A finger switches a small toy aircraft on and off through this piece, which passes the push to a 3.2 N tactile switch with 0.25 mm of stroke. Taking the top of the switch's round 2.5 mm stem as zero, the outer deck is 1.3 mm higher and has a 6.4 mm hole, whose collar ends inside at 0.9 mm below zero; the switch's body begins 6 mm below zero. The button must not stand proud of the deck, fall out or rattle off its stem, and should be found by touch; 100,000 are needed a year.

Since the button may not stand proud, its 6 mm head ends level with the deck, with 0.2 mm of room all round in the hole. A 7.8 mm flange below is wider than the hole, so the button can't come out. The flange stops 0.3 mm under the collar, which keeps the shell from pressing the switch by itself.

The stem enters a blind seat 2.25 mm deep. Six flats, 2.41 mm apart, bite on the 2.5 mm stem, so the press needs no glue and forgives small errors in the moulding. The seat's floor rests on the stem's top and carries the 3.2 N.

A power mark 0.15 mm deep in the head can be felt. ABS is stiff enough for the load, and the piece draws straight out of a mould that parts under the flange.

The model, in build123d:

```python
"""Button, z up: the top of the switch's stem, the brief's zero, lies at z = 33.6."""

from math import cos, radians, sin, tan
from build123d import *

THIN = 1.05  # the flange's thickness
DRAFT = 0.6
LEAN = tan(radians(DRAFT))
PLAY = 0.2
GAP = 0.1
END_PLAY = 0.05
LEAD_IN = 0.3
FAR = 80  # past the end of any piece
TOP_Z = 34.9
BUTTON_D = 6.0
BUTTON_FLANGE_D = 7.8
BUTTON_COLLAR_Z = 32.7
BUTTON_FLOAT, BUTTON_PRESS = 0.3, 0.09  # pressed on the switch's stem, that far under its collar
BUTTON_MARK_R, BUTTON_MARK_W, BUTTON_MARK_DEPTH = 1.6, 0.4, 0.15
BOARD_T = 0.8
BOARD_Z = 23.8
BOARD_TOP = BOARD_Z + BOARD_T
SWITCH_KNOB_D = 2.5
SWITCH_H = 9
CUT, KEEP = Mode.SUBTRACT, Mode.INTERSECT


def polar(r, heading, centre=(0, 0)):
    return centre[0] + r * cos(radians(heading)), centre[1] + r * sin(radians(heading))


def anticlockwise(points):
    area = sum(a[0] * b[1] - a[1] * b[0] for a, b in zip(points, [*points[1:], points[0]]))
    return list(points if area > 0 else reversed(points))


def outline(points, plane=Plane.XY, radius=0):
    with BuildSketch(plane) as sketch:
        Polygon(*anticlockwise(points), align=None)
        if radius:
            fillet(sketch.vertices(), radius)
    return sketch.sketch


def level(z):
    return Plane.XY.offset(z)


def pin(d, start, end, way=1, tip=0):
    """A round post or hole along z with draft from start to end, and a chamfer there."""
    r, end_r, back = d / 2, d / 2 - way * LEAN * abs(end - start), tip if end < start else -tip
    corner = [(end_r, end + back), (end_r - tip, end)] if tip else [(end_r, end)]
    with BuildPart() as post:
        revolve(outline([(0, start), (r, start), *corner, (0, end)], Plane.XZ), Axis.Z)
    return post.part


def bore(d, mouth, end, lead_in=0.15):
    """A straight hole along z, with a lead-in at its mouth."""
    inward = lead_in if end > mouth else -lead_in
    with BuildPart() as hole:
        revolve(outline([(0, mouth), (d / 2 + lead_in, mouth), (d / 2, mouth + inward), (d / 2, end), (0, end)], Plane.XZ), Axis.Z)
    return hole.part


def sector(r0, r1, start, end, z):
    with BuildSketch(level(z)) as sketch:
        with BuildLine():
            for r in (r0, r1):
                ThreePointArc(polar(r, start), polar(r, (start + end) / 2), polar(r, end))
            for heading in (start, end):
                Line(polar(r0, heading), polar(r1, heading))
        make_face()
    return sketch.sketch


def crush_seat(d, press, mouth, end):
    """A bore with six flats, which the stem crushes."""
    with BuildPart() as seat:
        add(pin(d + GAP, mouth, end, way=0))
        with BuildSketch(level(mouth)):
            RegularPolygon((d - press) / 2, 6, major_radius=False)
        extrude(amount=FAR, both=True, mode=KEEP)
        add(bore(d - PLAY, mouth, end, LEAD_IN - END_PLAY))
    return seat.part


shoulder_z = BUTTON_COLLAR_Z - BUTTON_FLOAT
flange_z, switch_z = shoulder_z - THIN, BOARD_TOP + SWITCH_H
with BuildPart() as part:
    add(pin(BUTTON_D, shoulder_z, TOP_Z, way=0, tip=PLAY))
    add(pin(BUTTON_FLANGE_D, flange_z, shoulder_z, way=0))
    add(crush_seat(SWITCH_KNOB_D, BUTTON_PRESS, flange_z, switch_z), mode=CUT)
    # the power mark that a finger feels for
    extrude(sector(BUTTON_MARK_R - BUTTON_MARK_W, BUTTON_MARK_R, 125, 415, TOP_Z), BUTTON_MARK_DEPTH, dir=(0, 0, -1), mode=CUT)
    with Locations((0, BUTTON_MARK_R / 2, TOP_Z)):
        Box(BUTTON_MARK_W, BUTTON_MARK_R + PLAY, 2 * BUTTON_MARK_DEPTH, mode=CUT)

result = part.part
```
